Two flat rods, side by side, link a pruner's hand lever to a crosshead that slides inside its pole. This is one of them.

- Datum: pole axis, x forward, with x = 0 at the lever pin when the handles are open.
- Lever pin: 5.9 mm, then at y = 10.1. Crosshead pin: 6 mm, at x = 85.8, y = 3.9. Both lie square to the rod.
- The pole's bore is 23.6 mm and starts at x = 41.6. The rod passes its edge, and the crosshead end always stays inside.
- Each rod lies between 3.6 and 6.2 mm from the mid-plane.
- The pins draw 37 mm rearward at each cut. The pair pulls with 3.2 kN at worst and pushes with 400 N on opening.
- Life 20,000 cuts, in damp and grit.
- 24,000 a year.

Half the pull, 1.6 kN, goes through a rod with only 2.6 mm of room across its thickness. Steel is the obvious choice: C45, blanked from 2.5 mm sheet, hardened, tumbled and zinc-plated.

The pin positions give 86 mm between centres. The holes are 6.1 mm, for free turning.

The eyes have a 6 mm radius. At the crosshead the eye's corner then lies 11.63 mm from the pole's axis, just inside the 11.8 mm bore radius. The eye's section carries 1,600/(5.9 × 2.5) = 108 MPa.

The shank is 4.5 mm wide. With the handles open it passes the pole's edge with about 0.6 mm to spare; at 6 mm wide it would have no clearance left. It carries 1,600/(4.5 × 2.5) = 142 MPa, and as a strut it buckles only near 1.6 kN, far above 200 N. R12 fillets run the shank into the eyes.

CAD program (CadQuery, mm):

```python
"""Conrod. Origin midway between the two holes, on one flat face; X runs along the rod, Z through its thickness."""

import cadquery as cq

PIN_PLAY = 0.1
CRANK_PIN_D = 6
CONROD_L = 86
CONROD_W = 4.5
CONROD_T = 2.5
CONROD_EYE = 6

conrod = (
    cq.Workplane("XY")
    .rect(CONROD_L, CONROD_W)
    .extrude(CONROD_T)
    .union(
        cq.Workplane("XY")
        .rarray(CONROD_L, 1, 2, 1)
        .circle(CONROD_EYE)
        .extrude(CONROD_T)
    )
    # corners where the rod meets the eyes
    .edges("|Z")
    .filter(lambda e: abs(e.Center().x) < CONROD_L / 2)
    .fillet(2 * CONROD_EYE)
    .faces(">Z")
    .workplane(origin=(0, 0, 0))
    .rarray(CONROD_L, 1, 2, 1)
    .hole(CRANK_PIN_D + PIN_PLAY)
)

result = conrod
```
